This link joins a robot's shoulder to its elbow, 225 mm ahead; make 1,200 a year. Datum is the shoulder axis at its reducer's upward face, 54 mm across, with eight M6 on a 32 mm circle and a 4 mm dowel 22 mm ahead; the elbow reducer's face looks down from 5.5 mm higher, 46 mm across, with six M5 on 27 mm and a dowel 18 mm beyond its axis. The shoulder reducer's fixed body, 72 mm across, rises to 3 mm below datum, and its 93 mm flange to 28, with screw heads to 23. The base stays 30 mm below datum, or 28 from 60 to 73 mm radius and 34 beyond, but a 45 mm post rises from it past the link, 97.5 mm behind the shoulder axis; the link swings 130° to each side of straight ahead. The next arm stays 13 mm above datum, or 8.5 within 50 mm of the elbow, and 70 mm off the shoulder's axis; its nose hangs lower, but 120 mm or more from the elbow's axis and, when folded back beside the link, 50 mm or more from the link's centre line. Its stop, 19 mm wide at 61 mm radius, reaches down to 8.5 and is met at ±146°. The shoulder bends the link with 76 N·m and turns it with 73; a 12 mm stop pin hanging 68 mm ahead takes about 24 kN in a crash, some 30.5 mm below datum. An 86 mm cap with a 75 mm O-ring closes the shoulder's top, and a 2 mm sheet on four M3 screws closes the underside from 75 mm ahead. Three M4 holes, 28 mm apart and 145 mm ahead, take a transport clamp; a notch in each flank 61.5 mm ahead takes the zero gauge, and a pad at the rear bears the zero mark.

A stiff hollow link at 1,200 a year repays a gravity die. In A356, open side down, the lower die forms the main hollows.

Walls and the centre rib are 5 mm. At the 84 mm waist, top plate, flanks and rib give a section modulus of about 4,200 mm³, so 76 N·m makes 18 MPa. Flanks have 1.5° of draft.

Each reducer seats in a 2 mm recess under or over an 8.5 mm web. The shoulder's screws go in from above, through a well in a dome; the elbow's from below.

The stop pin is pressed 26 mm deep into a boss on a 14 mm cross rib that runs from flank to flank. The crash averages 24,000 / (12 x 26) = 77 MPa there. It acts about 3.5 mm below the seat, and that lever raises the elastic peak at the mouth to 77 x (4 + 6 x 3.5 / 26) = 370, so the mouth yields until the pressure evens out at an estimated 220. In T6 the alloy yields at about 180 MPa and a seat bears some 1.5 times that, 270; as cast it bears too little. So the castings must be heat-treated to T6, and the seat is still to be tested.

A curved lug 4.5 mm high, 25° to each side, meets the next arm's stop.

The model, in CadQuery:

```python
"""First arm. z runs up the shoulder axis from the floor, with the datum at z = 184; +x points to the elbow."""

from math import asin, cos, degrees, radians, sin, sqrt, tan
import cadquery as cq

LINK_1 = 225
ELBOW_LIMIT = 145
PITCH = {3: 0.5, 4: 0.7, 5: 0.8, 6: 1, 8: 1.25}
CLEAR = {3: 3.4, 4: 4.5, 5: 5.5, 6: 6.6, 8: 9}
POINT = 140  # drill point
LEAD_IN, EDGE = 0.5, 0.3  # chamfers on large seats; on small seats and on cut edges that a hand meets
DOWEL_D = 4
DOWEL_GRIP = 0.02
GEAR_20 = dict(output=54, length=38, out_circle=32, out_screws=8, dowel=22)
GEAR_17 = dict(output=46, out_circle=27, out_screws=6, dowel=18)
OUTPUT_SEAT = 2
WEB = 8.5
CORD = 1.5
GROOVE = 1.2
SHOULDER_SEAT = 146
BOSS_R = 5
ARM_1_LOW, ARM_1_TOP, SHOULDER_R, ELBOW_R, ARM_1_DRAFT = 155, 191.5, 55.5, 50.5, 1.5
ARM_1_HALF, SHOULDER_BLEND, ELBOW_BLEND = 42, 60, 200  # the waist between the two round ends
SKIRT_X = 29
ELBOW_COVER_T = 2
ARM_1_SOLE = ARM_1_LOW + ELBOW_COVER_T
GAUGE_X, GAUGE_W, GAUGE_DEEP = 61.5, 5, 2.5  # notches for the zero gauge
DOME_TOP, DOME_R, DOME_FOOT_R, DOME_BLEND, CAP_D, CAP_T = 201.5, 47.5, 56, 6, 86, 1.5
MARK_W, MARK_R, MARK_TOP = 14, 58.5, 169
RAMP_IN, RAMP_OUT, RAMP_H = 52, 70.5, 4.5
CLAMP_X, CLAMP_Y = 145, 28  # tapped holes for the transport clamp
ARM_1_WALL, RIB, BELL_R, WELL_R, WELL_BORE, WELL_SCREW_R, SOLE_SCREW_X, DOME_WELL_R = 5, 9, 47, 35, 29, 37, 86, 38
CAP_SEAL = 75
CAP_SPIGOT = 4.5
CAP_SEAT = CAP_SEAL + CORD + GROOVE
VENT_D, VENT_X = 3, -31  # lets the air under the cap out into the bell
SHOULDER_OUT = SHOULDER_SEAT + GEAR_20["length"]
ELBOW_OUT = ARM_1_TOP - OUTPUT_SEAT
SHOULDER_STOP_X = 68
STOP_PIN_D = 12
STOP_MARGIN = 1
STOP_PIN_SEAT = 26
STOP_RIB = 14
STOP_BOSS_D = 20
LUG_DRAFT = 3
ELBOW_STOP_X = 61
STOP_D = 19
RAMP_ANGLE = 180 - ELBOW_LIMIT - STOP_MARGIN - degrees(asin(STOP_D / 2 / ELBOW_STOP_X))
PANEL_PLAY = 0.4


def circle_of(diameter, count, start=0, x=0):
    return [(x + diameter / 2 * cos(radians(start + 360 * k / count)), diameter / 2 * sin(radians(start + 360 * k / count))) for k in range(count)]


def both_sides(*points):
    return [(x, side * y) for x, y in points for side in (1, -1)]


def output_screws(gear, x=0):
    return circle_of(gear["out_circle"], gear["out_screws"], 180 / gear["out_screws"], x)


CLAMP_HOLES = [(CLAMP_X, y) for y in (-CLAMP_Y, 0, CLAMP_Y)]
SOLE_SCREWS = circle_of(2 * WELL_SCREW_R, 3, 60, LINK_1) + [(SOLE_SCREW_X, 0)]


def above(z, points=((0, 0),)):
    """Places that are worked or screwed from above."""
    return [cq.Location((x, y, z)) for x, y in points]


def below(z, points=((0, 0),)):
    """Places that are worked or screwed from below."""
    return [cq.Location((x, y, z), (1, 0, 0), 180) for x, y in points]


def put(tool, places):
    """Copies of a tool at the given places."""
    return cq.Workplane(obj=cq.Compound.makeCompound([tool.val().moved(place) for place in places]))


def slope(angle):
    return tan(radians(angle))


def turned(*profile):
    """A profile of (radius, z) points revolved about z."""
    return cq.Workplane("XZ").polyline(profile).close().revolve(360, (0, 0, 0), (0, 1, 0))


def drum(d, z0, z1, draft=0):
    """A cylinder from z0 to z1; with draft it narrows toward z1."""
    return turned((0, z0), (d / 2, z0), (d / 2 - abs(z1 - z0) * slope(draft), z1), (0, z1))


def bore(d, depth, lead=0):
    """A flat-bottomed or through hole, down from z = 0, with an optional lead-in."""
    mouth = [(d / 2 + lead, 0), (d / 2, -lead)] if lead else [(d / 2, 0)]
    return turned((0, 0), *mouth, (d / 2, -depth), (0, -depth))


def blind(d, depth, drill=None):
    """A blind tapped or reamed hole: size d to depth, the drill 2 deeper, then its point."""
    r, end = (drill or d - PITCH[d]) / 2, depth + 2
    return turned((0, 0), (d / 2, 0), (d / 2, -depth), (r, -depth), (r, -end), (0, -end - r / slope(POINT / 2)))


def oval(x0, r0, x1, r1):
    """Two circles on the x axis and their tangents."""
    lean = (r0 - r1) / (x1 - x0)
    a, b = (x0 + r0 * lean, r0 * sqrt(1 - lean ** 2)), (x1 + r1 * lean, r1 * sqrt(1 - lean ** 2))
    return (
        cq.Workplane("XY")
        .moveTo(*a)
        .threePointArc((x0 - r0, 0), (a[0], -a[1]))
        .lineTo(b[0], -b[1])
        .threePointArc((x1 + r1, 0), b)
        .close()
        .val()
    )


def sector(r0, r1, angle, corner):
    """A piece of a ring with radial ends, so many degrees to each side of -x."""
    wedge = [(0, 0), *both_sides((-2 * r1, 2 * r1 * slope(angle))), (0, 0)]
    return (
        cq.Sketch()
        .circle(r1)
        .circle(r0, mode="s")
        .polygon(wedge, mode="i")
        .vertices()
        .fillet(corner)
    )


def at_height(shape, z):
    """The edges that lie flat at z."""
    return shape.edges().filter(lambda e: abs(e.BoundingBox().zmin - z) + abs(e.BoundingBox().zmax - z) < 0.01)


def corners(face):
    """The vertices of a face at which its outline has a kink."""
    def ways(v):
        return [e.tangentAt(k) for e in face.Edges() for k in (0, 1) if (e.positionAt(k) - v.Center()).Length < 0.001]

    return [v for v in face.Vertices() if ways(v)[0].cross(ways(v)[1]).Length > 0.01]


def first_arm_plan(inset=0, z=0):
    def blend(r, blend_r):
        """Where a blend leaves the straight flank, and where it meets the round end, from the centre of that end."""
        x, y = sqrt((r + blend_r) ** 2 - (ARM_1_HALF + blend_r) ** 2), ARM_1_HALF + blend_r
        part = (r - inset) / (r + blend_r)
        return x, part * x, part * y

    half = ARM_1_HALF - inset
    s, sx, sy = blend(SHOULDER_R, SHOULDER_BLEND)
    e, ex, ey = blend(ELBOW_R, ELBOW_BLEND)
    return (
        cq.Workplane("XY", origin=(0, 0, z))
        .moveTo(s, -half)
        .lineTo(LINK_1 - e, -half)
        .tangentArcPoint((LINK_1 - ex, -ey), relative=False)
        .threePointArc((LINK_1 + ELBOW_R - inset, 0), (LINK_1 - ex, ey))
        .tangentArcPoint((LINK_1 - e, half), relative=False)
        .lineTo(s, half)
        .tangentArcPoint((sx, sy), relative=False)
        .threePointArc((inset - SHOULDER_R, 0), (sx, -sy))
        .tangentArcPoint((s, -half), relative=False)
        .close()
    )


def first_arm_body():
    """The first arm's outside, solid."""
    # beam, and the dome over the shoulder reducer that blends into its top
    body = (
        turned((0, ARM_1_LOW), (2 * LINK_1, ARM_1_LOW), (2 * LINK_1, ARM_1_TOP), (DOME_FOOT_R, ARM_1_TOP), (DOME_R, DOME_TOP), (0, DOME_TOP))
        .edges(cq.selectors.RadiusNthSelector(1)).fillet(DOME_BLEND)
        .edges(">Z").fillet(3)
        .intersect(first_arm_plan(z=ARM_1_LOW).extrude(DOME_TOP + 1 - ARM_1_LOW, taper=ARM_1_DRAFT))
    )
    flanks = body.faces().filter(lambda f: abs(f.normalAt().z) < 0.1)
    body = flanks.edges().filter(lambda e: e.BoundingBox().zmin > ARM_1_TOP - 1).fillet(1.2)
    # curved lug that the elbow's stop meets
    body = body.union(
        cq.Workplane("XY", origin=(LINK_1, 0, ARM_1_TOP))
        .placeSketch(sector(RAMP_IN, RAMP_OUT, RAMP_ANGLE, 2.5))
        .extrude(RAMP_H, taper=LUG_DRAFT)
    )
    body = at_height(body, ARM_1_TOP + RAMP_H).fillet(0.8)
    beam_top = sorted(body.faces("|Z").vals(), key=lambda f: f.Center().z)[1]
    body = body.newObject([e for wire in beam_top.innerWires() for e in wire.Edges()]).fillet(0.8)
    # pad for the zero mark
    body = body.union(
        cq.Workplane("XY", origin=(5 - MARK_R, 0, ARM_1_LOW))
        .placeSketch(cq.Sketch().rect(10, MARK_W).vertices().fillet(3))
        .extrude(MARK_TOP - ARM_1_LOW, taper=2)
    )
    return body.newObject([min(at_height(body, MARK_TOP).vals(), key=lambda e: e.Center().x)]).fillet(1)


def bay_plans(inset=0):
    """The outlines of the ribbed bays, drawn in by an inset on all sides."""
    wall, more = ARM_1_WALL, 2 * inset
    slot_x = LINK_1 - WELL_R + RIB / 2
    well_ribs = [cq.Location((LINK_1, 0, 0), (0, 0, 1), angle) * cq.Location((WELL_SCREW_R + 3, 0, 0)) for angle in (60, 300)]
    plan = (
        cq.Sketch()
        .face(first_arm_plan(wall + inset).val())
        .circle(SHOULDER_R - wall + 1.5 + inset, mode="s")
        .push([(LINK_1, 0)]).circle(WELL_R + inset, mode="s")
        .push(well_ribs).rect(4 * wall, RIB + more, mode="s")
        .push([(LINK_1 / 2, 0)]).rect(LINK_1, wall + more, mode="s")
        .push([(CLAMP_X, 0)]).rect(RIB - 2 + more, 2 * SHOULDER_R, mode="s")
        .push([(SHOULDER_STOP_X, 0)]).rect(STOP_RIB + more, 2 * SHOULDER_R, mode="s")  # backs the stop pin from flank to flank
        .reset()
        .rect(2 * SHOULDER_STOP_X, STOP_BOSS_D + more, mode="s")
        .face(oval(SHOULDER_STOP_X, STOP_BOSS_D / 2 + inset, SOLE_SCREW_X, BOSS_R + inset), mode="s")
        .face(oval(slot_x - RIB, BOSS_R + inset, slot_x + RIB, BOSS_R + inset), mode="s")
        .rect(2 * (BELL_R - 3) + more, 2 * SHOULDER_R, mode="s")
        .clean()
    )
    return [face.fillet2D(2.5 - inset, corners(face)) for face in plan]


def first_arm_room():
    """The hollows that the lower die forms: bell over the shoulder reducer, ribbed bays, screw well at the elbow."""
    start, bay_top = ARM_1_LOW - 1, ARM_1_TOP - ARM_1_WALL
    hollows = []
    roofs = bay_plans((bay_top - start) * slope(ARM_1_DRAFT))
    for mouth in bay_plans():
        roof = min(roofs, key=lambda f: (f.Center() - mouth.Center()).Length)
        bay = cq.Solid.makeLoft(
            [mouth.outerWire().moved(cq.Location((0, 0, start))), roof.outerWire().moved(cq.Location((0, 0, bay_top)))], True
        )
        hollows.append(at_height(cq.Workplane(obj=bay), bay_top).fillet(1.5).val())
    for x, r, top in ((0, BELL_R + 0.7, SHOULDER_OUT - OUTPUT_SEAT), (LINK_1, WELL_BORE, ELBOW_OUT - WEB)):
        hollow = at_height(drum(2 * r, start, top, draft=ARM_1_DRAFT), top).fillet(3)
        hollows.append(hollow.translate((x, 0, 0)).val())
    return cq.Workplane(obj=cq.Compound.makeCompound(hollows))


def dome_well():
    return drum(2 * DOME_WELL_R, DOME_TOP + 2, SHOULDER_OUT + WEB, draft=5).edges("<Z").fillet(3)


arm = first_arm_body()
# milled underside, the hollows in it, and the notches for the zero gauge
arm = arm.cut(
    cq.Workplane("XY", origin=(SKIRT_X, -SHOULDER_R, 0))
    .box(LINK_1 + SHOULDER_R - SKIRT_X, 2 * SHOULDER_R, ARM_1_SOLE, centered=False)
)
arm = at_height(arm, ARM_1_SOLE).filter(lambda e: e.Center().x > SKIRT_X + 1).chamfer(EDGE)
arm = at_height(arm, ARM_1_LOW).chamfer(EDGE)
arm = arm.cut(first_arm_room()).cut(dome_well())
arm = arm.cut(
    cq.Workplane("XY", origin=(0, 0, ARM_1_SOLE))
    .pushPoints(both_sides((GAUGE_X, ARM_1_HALF)))
    .slot2D(4 * ARM_1_WALL + GAUGE_W, GAUGE_W, 90)
    .extrude(GAUGE_DEEP)
)
# shoulder seat
arm = (
    arm.cut(put(bore(CAP_D + PANEL_PLAY, CAP_T, EDGE), above(DOME_TOP)))
    .cut(put(bore(CAP_SEAT, CAP_SPIGOT + LEAD_IN, LEAD_IN), above(DOME_TOP - CAP_T)))
    .cut(put(bore(GEAR_20["output"], OUTPUT_SEAT, LEAD_IN), below(SHOULDER_OUT - OUTPUT_SEAT)))
    .cut(put(bore(CLEAR[6], WEB), below(SHOULDER_OUT, output_screws(GEAR_20))))
    .cut(put(bore(DOWEL_D, WEB), below(SHOULDER_OUT, [(GEAR_20["dowel"], 0)])))
    .cut(put(bore(VENT_D, WEB + OUTPUT_SEAT), above(SHOULDER_OUT + WEB, [(VENT_X, 0)])))
)
# elbow seat
arm = (
    arm.cut(put(bore(GEAR_17["output"], OUTPUT_SEAT, LEAD_IN), above(ARM_1_TOP, [(LINK_1, 0)])))
    .cut(put(bore(CLEAR[5], WEB), above(ELBOW_OUT, output_screws(GEAR_17, LINK_1))))
    .cut(put(bore(DOWEL_D, WEB), above(ELBOW_OUT, [(LINK_1 + GEAR_17["dowel"], 0)])))
    .cut(put(blind(3, 6), below(ARM_1_SOLE, SOLE_SCREWS)))
    .cut(put(blind(STOP_PIN_D - DOWEL_GRIP, STOP_PIN_SEAT, STOP_PIN_D - 0.2), below(ARM_1_SOLE, [(SHOULDER_STOP_X, 0)])))
    .cut(put(bore(STOP_PIN_D - DOWEL_GRIP, 1, LEAD_IN), below(ARM_1_SOLE, [(SHOULDER_STOP_X, 0)])))
    .cut(put(blind(4, 8), above(ARM_1_TOP, CLAMP_HOLES)))
)

result = arm
```
